Behind the rear ball bearing of a robot joint's rotor sits a brake disc that slips at 4.5 N m, and this piece carries it 3 mm behind the bearing. It passes the brake springs' 1,070 N on to the bearing's inner ring, which must stay clamped against 430 N of thrust from the gear, at up to 2,020 rpm and without oil. Measured from the bearing's rear face, the 30.01 mm shaft journal ends at 2.7 mm, and a fixed plate with a 39 mm bore reaches to 2 mm; the inner ring is 33.8 mm across outside, the disc's bore is 25.3 mm, and the yearly need is 8,000.

The disc must rub on this ring and never on the shaft's step. A height of 3 mm puts its face 0.3 mm past the journal's end.

The piece is turned from 42CrMo4 tube, and the face under the disc is ground, because the slip torque depends on it. At 34 mm outside, that face carries 1,070 N on about 200 mm², or 5 MPa, and turns 2.5 mm clear of the fixed plate.

A full 34 mm at the other end would reach past the inner ring to the bearing's seal. So the first millimetre is stepped down to a foot of 32.5 mm, which bears on the inner ring alone, at about 11 MPa.

The bore is 29.99 mm, a press fit of 0.02 mm that keeps the ring square and turning with the shaft. A 0.3 mm chamfer starts it on the journal.

The model, in build123d:

```python
"""Large thrust ring."""

from dataclasses import dataclass
from build123d import *

BEARING_FIT = 0.01  # k5 journals
BAND_T = 1.5
COLLAR_GAP = 3  # from a collar's end to the far side of its seam
CORD_DEPTH = 1.15
PILOT_SEAL_RISE = 2.2
CLIP_ROOM = 4
TUBE_SEAL_W = 5
SHIELD_T = 3
THRUST_FOOT = 1
THRUST_GRIP = 0.02
BOARD_T = 1.6
EDGE_CLIP_INSET = 4
WAVE_T = 1
SHIM_T = 0.5  # chosen from 0.1 to 1.5 at assembly, to a measured slip torque
BRAKE_STROKE = 3
CODE_RING_T = 1.5
READ_HEAD_T = 1
READ_GAP = 0.5
OUTPUT_HUB_T = 4.2
HUB_GAP = 0.5
HUB_TRAVEL = 0.3  # free under the motor hub, and spare tube over the output hub, which can be set 0.3 each way
CIRCLIPS = {15: (14.3, 1, 2.2, 3.6), 16: (15.2, 1, 2.2, 3.7), 20: (19, 1.2, 2.6, 4), 25: (23.9, 1.2, 3, 4.4)}  # DIN 471 groove, thickness, width, lugs


@dataclass(eq=False)
class Size:
    """One size of joint module. Z runs along the joint toward the cap, X toward the side face; the origin is where they cross."""

    name: str
    d: float  # housing
    wall: float
    end: float  # to the output end
    seam: float
    side: float  # to the side face
    rim: float  # the sloping rim's height on the axis
    top: float  # cap
    cap_radius: float
    posts: int  # cap screws
    upper_spacer: float
    spigot: float  # pilot of a seam
    seam_screws: tuple  # count, thread, length
    gear: int  # catalogue size
    gear_d: float
    gear_pcd: float
    gear_screws: tuple
    gear_start: float
    gear_dowel: float
    gear_l: float
    race_d: float  # crossed rollers
    race_w: float
    cup_d: float  # flexspline
    cup_l: float
    spline_w: float
    gear_bore: float
    out_pcd: float
    out_screws: tuple
    out_floor: float
    tube_d: float  # centre tube
    track_d: float  # under its seal
    shaft_bore: float
    nose_d: float  # the rotor shaft in the wave generator
    flats: float
    tail_d: float  # the rotor shaft in the brake
    disc: tuple  # DIN 2093 series C: outside, bore, thickness, free and fitted height
    shim_d: float  # DIN 988
    bearing: tuple  # bore, outside, width
    seal_d: float
    seal_w: float
    tube_seal_d: float
    wave: tuple  # preload spring: waves, width, free height, newtons as fitted
    stator_d: float
    rotor_d: float
    stack: float
    overhang: float  # of the stack toward the gear, past the rotor's stop on the shaft
    rotor_wall: float  # magnets and yoke, where they overhang
    end_turns: float
    winding: tuple  # rated torque and current, peak torque, top speed at 48 V
    deck: float  # face for the end shield
    lower_spacer: float
    pillars: tuple  # angles of the board's dowels
    heat_wall: tuple  # angle and length, under the bridge; the wrists' bridges lose 1 W and have none
    star_size: tuple  # hub radius, width of an arm's root, thickness
    pin_r: float
    brake_angle: float
    motor_head: float  # angle
    coil_heading: float  # the way the solenoid's leads leave it
    lead_angle: float  # motor leads
    notch_angle: float  # where the side link passes the board
    notch: tuple  # its width and depth, which let the plug through
    sockets: dict  # x, y of each socket's mouth, the way its plug comes out, and its kind
    torque: tuple  # rated, the less of the gear's average and the motor's at 80% efficiency; peak, within what the gear bears at start and stop
    speed: float

    def __post_init__(self):
        self.r = self.d / 2
        self.band_seat = self.d - 2 * BAND_T
        self.collar = self.seam - COLLAR_GAP
        self.spigot_bore = self.spigot - 4 * self.seam_screws[1]
        self.post_r = self.r - self.wall - 6.5
        self.post_start = 180 / self.posts
        self.board_r = self.post_r + 4
        self.deck_d = 2 * self.board_r + 1
        self.pillar_r = self.pin_r + 2.5  # outside the star's sweep
        self.shaft_d, self.bearing_d, self.bearing_w = self.bearing
        self.rotor_seat, self.hub_d = self.shaft_d + 4, self.bearing_d + 6
        self.shoulder_d, self.ledge_d = self.shaft_d + 2.5, self.bearing_d - 3  # each bears on one ring of a bearing only
        self.retainer_pcd, self.retainer_d = self.bearing_d + 10, self.bearing_d + 19
        self.pilot_groove, self.spline_groove = self.gear_bore - 2 * CORD_DEPTH, self.cup_d + 4  # inner diameters
        self.tube_seat = self.tube_d - 0.4
        self.wire_bore = max(self.tube_d - 8, 10)
        self.clip_seat = Rot(0, 0, self.notch_angle) * Pos(self.board_r - EDGE_CLIP_INSET, -self.notch[0] / 2)  # on the notch's far edge
        self.face = -self.end - self.seam  # heights along the axis from here on
        self.web = -self.end + self.gear_l
        self.pilot_seal = -self.end + PILOT_SEAL_RISE
        self.cam_top = self.web - 1
        self.cam = self.cam_top - self.spline_w
        self.cup = self.cam_top - self.cup_l
        self.nose_clip = self.cam - CIRCLIPS[self.nose_d][1]
        self.nose = self.cam - CLIP_ROOM + 0.7
        self.skirt = self.cam - CLIP_ROOM - TUBE_SEAL_W
        self.seal = self.web + 1
        self.front_bearing = self.web + 6
        self.hub_top = self.front_bearing + self.bearing_w
        self.rotor_stop = self.hub_top + 3
        self.motor = self.rotor_stop - self.overhang
        self.motor_top = self.motor + self.stack
        self.preload = self.front_bearing - WAVE_T
        self.shield_top = self.deck + SHIELD_T
        self.rear_bearing = self.shield_top - self.bearing_w
        self.star = self.shield_top + BRAKE_STROKE
        self.star_top = self.star + self.star_size[2]
        self.shim = self.star_top + 2 * self.disc[-1]
        self.clip = self.shim + SHIM_T
        self.clip_top = self.clip + CIRCLIPS[self.tail_d][1]
        self.motor_hub = self.clip_top + HUB_TRAVEL
        self.board = self.shield_top + self.lower_spacer
        self.board_top = self.board + BOARD_T
        self.code = self.board - READ_HEAD_T - READ_GAP - CODE_RING_T
        self.output_hub = self.code - OUTPUT_HUB_T
        self.shaft_top = self.output_hub - HUB_GAP
        self.cap_boss = self.board_top + self.upper_spacer


LARGE = Size(
    "Large", d=151, wall=3.5, end=83, seam=14, side=79, rim=49, top=87, cap_radius=11, posts=6, upper_spacer=22, spigot=140, seam_screws=(12, 4, 12),
    gear=32, gear_d=142, gear_pcd=130, gear_screws=(12, 5, 55), gear_start=15, gear_dowel=180, gear_l=52, race_d=112, race_w=22, cup_d=81, cup_l=42, spline_w=12,
    gear_bore=30, out_pcd=94, out_screws=(12, 6, 20), out_floor=6, tube_d=20, track_d=24, shaft_bore=21.5, nose_d=25, flats=23.5, tail_d=25,
    disc=(50, 25.4, 1.25, 2.85, 2.3), shim_d=35, bearing=(30, 42, 7), seal_d=37, seal_w=4, tube_seal_d=36, wave=(4, 2, 1.9, 80),
    stator_d=94, rotor_d=68, stack=37, overhang=5, rotor_wall=6, end_turns=5, winding=(4.15, 16, 9.5, 2150), deck=25, lower_spacer=23, pillars=(60, 255), heat_wall=(215, 36),
    star_size=(17.5, 8, 1.5), pin_r=54, brake_angle=120, motor_head=0, coil_heading=20, lead_angle=305, notch_angle=-8, notch=(16, 13),
    sockets={"centre": (-39, 10.5, -15, "Mini-Fit 2x3"), "side": (43, 18, -55, "Mini-Fit 2x3"), "motor": (7, -48, -10, "Mega-Fit 2x2")}, torque=(281, 430), speed=120)


def half_section(corners):
    """Half section of a round piece from corners (diameter, z); a third number is a chamfer, or if negative a radius."""
    with BuildSketch() as sketch:
        Polygon(*[(c[0] / 2, c[1]) for c in corners], align=None)
        for d, z, size in (c for c in corners if len(c) > 2):
            corner = sketch.vertices().sort_by_distance((d / 2, z, 0))[0]
            if size > 0:
                chamfer(corner, size)
            else:
                fillet(corner, -size)
    return Plane.XZ * sketch.face()


def turned(corners):
    with BuildPart() as piece:
        revolve(half_section(corners), Axis.Z)
    return piece.part


def thrust_ring_profile(s):
    bore, outside, height = s.shaft_d + BEARING_FIT - THRUST_GRIP, s.shaft_d + 4, s.star - s.shield_top
    return [(bore, 0, 0.3), (s.shoulder_d, 0), (s.shoulder_d, THRUST_FOOT), (outside, THRUST_FOOT), (outside, height), (bore, height)]


s = LARGE

result = turned(thrust_ring_profile(s))
```
